This piece joins a palletising robot's wrist to the gripper head hanging below. Measure from the wrist axis. On top sits an adapter with a 99.95 mm spigot, 5 mm long. M12 screws can pass from below at eleven places of a 160 mm circle, 30° apart; the twelfth, at +y, takes a pressed 12 mm dowel, 16 mm deep, which must come out again. At x ±245, y ±342 a guide bush sits on each face: spigot 39.95 x 5 mm, flange 68 mm, three M5 x 16 screws on a 60 mm circle, one of them straight outward along x. The head hangs on four posts, which slide through these bushes and the frame between them, and are up to 27.8 mm thick there. Sensor brackets need M5 threads on top at (178, -244), (166, -244) and half a turn round. Each bush corner carries 1.4 kN. Ejectors rise through at (0, ±225) and need 110 x 40 mm. Room is 620 x 830 x 45 mm. Fifty are needed a year.

Four corner loads have to reach one hub, so I leave a diagonal to each corner and cut windows between. Each diagonal is 34 mm wide and 40 mm deep. Alone, from hub edge to bush, it would see 1,400 N x 311 mm / 9,070 mm³ = 48 MPa, which is low for 6061-T6. Rails of 15 mm, braces of 16 mm and two spokes tie the corners together and leave the ejectors' openings free.

The 40 mm thickness also suits the bush screws. Their holes are 15.4 mm deep from both faces on the same axes, which leaves 9 mm between them. The corners are rounded at 35 mm about the bush, so only 2.5 mm of metal stands outside the outermost thread.

At fifty a year I mill it from plate, with 9 mm radii in the window corners for a stout cutter. A 6 mm hole under the dowel lets it be knocked out.

The model, in CadQuery:

```python
"""Robot frame."""

from math import atan2, cos, degrees, hypot, radians, sin
import cadquery as cq

SIDES = (-1, 1)
CLEAR = {3: 3.4, 4: 4.5, 5: 5.5, 6: 6.6, 8: 9, 10: 11, 12: 13.5, 16: 17}
PITCH = {3: 0.5, 4: 0.7, 5: 0.8, 6: 1, 8: 1.25, 10: 1.5, 12: 1.75, 16: 2}


def quad(x, y):
    return [(i * x, j * y) for i in SIDES for j in SIDES]


def polar(r, angle):
    return r * cos(radians(angle)), r * sin(radians(angle))


def bolt_circle(d, count, start=0):
    return [polar(d / 2, start + k * 360 / count) for k in range(count)]


POST_X, POST_Y = 245, 342
POSTS = quad(POST_X, POST_Y)
FRAME_T = 40
FRAME_R = 35
FRAME_L, FRAME_W = 2 * (POST_X + FRAME_R), 2 * (POST_Y + FRAME_R)
FRAME_RAIL, FRAME_DIAGONAL, FRAME_BRACE, FRAME_SPOKE, FRAME_HUB_D, FRAME_FILLET = 15, 34, 16, 24, 220, 9
BUSH_PCD = 60
BUSH_SPIGOT_D = 40
BUSH_TAP = 13
FLANGE_PCD = 160
PILOT_D = 100
DOWEL_D = 12
DOWEL_BORE = 15.3
DOWEL_VENT = 6
FLANGE_HOLES = bolt_circle(FLANGE_PCD, 12, 90)[1:]
DOWEL = polar(FLANGE_PCD / 2, 90)
SENSOR_X = 195
SENSOR_Y = -244
SENSOR_SCREWS = (17, 29)
BUSH_SCREWS = [(x + u, y + v) for x, y in POSTS for u, v in bolt_circle(BUSH_PCD, 3, 0 if x > 0 else 180)]
SENSOR_TAPS = [(s * (SENSOR_X - u), s * SENSOR_Y) for s in (1, -1) for u in SENSOR_SCREWS]


def frame_windows():
    """What is left between rails, hub, diagonals, braces and spokes."""
    inner_x, inner_y = FRAME_L / 2 - FRAME_RAIL, FRAME_W / 2 - FRAME_RAIL
    windows = (
        cq.Sketch()
        .rect(2 * inner_x, 2 * inner_y)
        .circle(FRAME_HUB_D / 2, mode="s")
        .push(POSTS)
        .circle(FRAME_R + 3, mode="s")
        .reset()
    )
    for s in SIDES:
        windows.rect(2 * hypot(POST_X, POST_Y), FRAME_DIAGONAL, angle=s * degrees(atan2(POST_Y, POST_X)), mode="s")
    for x, y in quad(inner_x / 2, inner_y / 2):
        windows.push([(x, y)]).rect(2 * hypot(x, y) + FRAME_RAIL, FRAME_BRACE, angle=degrees(atan2(y, -x)), mode="s")
        windows.reset()
    windows.rect(FRAME_L, FRAME_SPOKE, mode="s")
    return windows.clean().reset().vertices().fillet(FRAME_FILLET).reset()


bottom = cq.Workplane("XY")
top = cq.Workplane("XY", origin=(0, 0, FRAME_T))
dowel_seat = cq.Workplane("XY", origin=(0, 0, FRAME_T - DOWEL_BORE))

frame = (
    cq.Workplane("XY")
    .box(FRAME_L, FRAME_W, FRAME_T, centered=(True, True, False))
    .edges("|Z")
    .fillet(FRAME_R)
    .copyWorkplane(bottom)
    .placeSketch(frame_windows())
    .cutBlind(FRAME_T)
)

frame = (
    frame.copyWorkplane(top)
    .pushPoints([(0, 0)])
    .hole(PILOT_D)
    .pushPoints(POSTS)
    .hole(BUSH_SPIGOT_D)
    .pushPoints(FLANGE_HOLES)
    .hole(CLEAR[12])
    # the dowel stands on the drill's cone, and is knocked out from below
    .pushPoints([DOWEL])
    .hole(DOWEL_D, DOWEL_BORE)
    .copyWorkplane(dowel_seat)
    .pushPoints([DOWEL])
    .cskHole(DOWEL_VENT, DOWEL_D, 118, FRAME_T)
)

frame = (
    frame.copyWorkplane(top)
    .pushPoints(BUSH_SCREWS + SENSOR_TAPS)
    .hole(5, BUSH_TAP)
    .pushPoints(BUSH_SCREWS + SENSOR_TAPS)
    .hole(5 - PITCH[5], BUSH_TAP + 3 * PITCH[5])
    .copyWorkplane(bottom)
    .pushPoints(BUSH_SCREWS)
    .circle(5 / 2)
    .cutBlind(BUSH_TAP)
    .pushPoints(BUSH_SCREWS)
    .circle((5 - PITCH[5]) / 2)
    .cutBlind(BUSH_TAP + 3 * PITCH[5])
)

result = frame
```
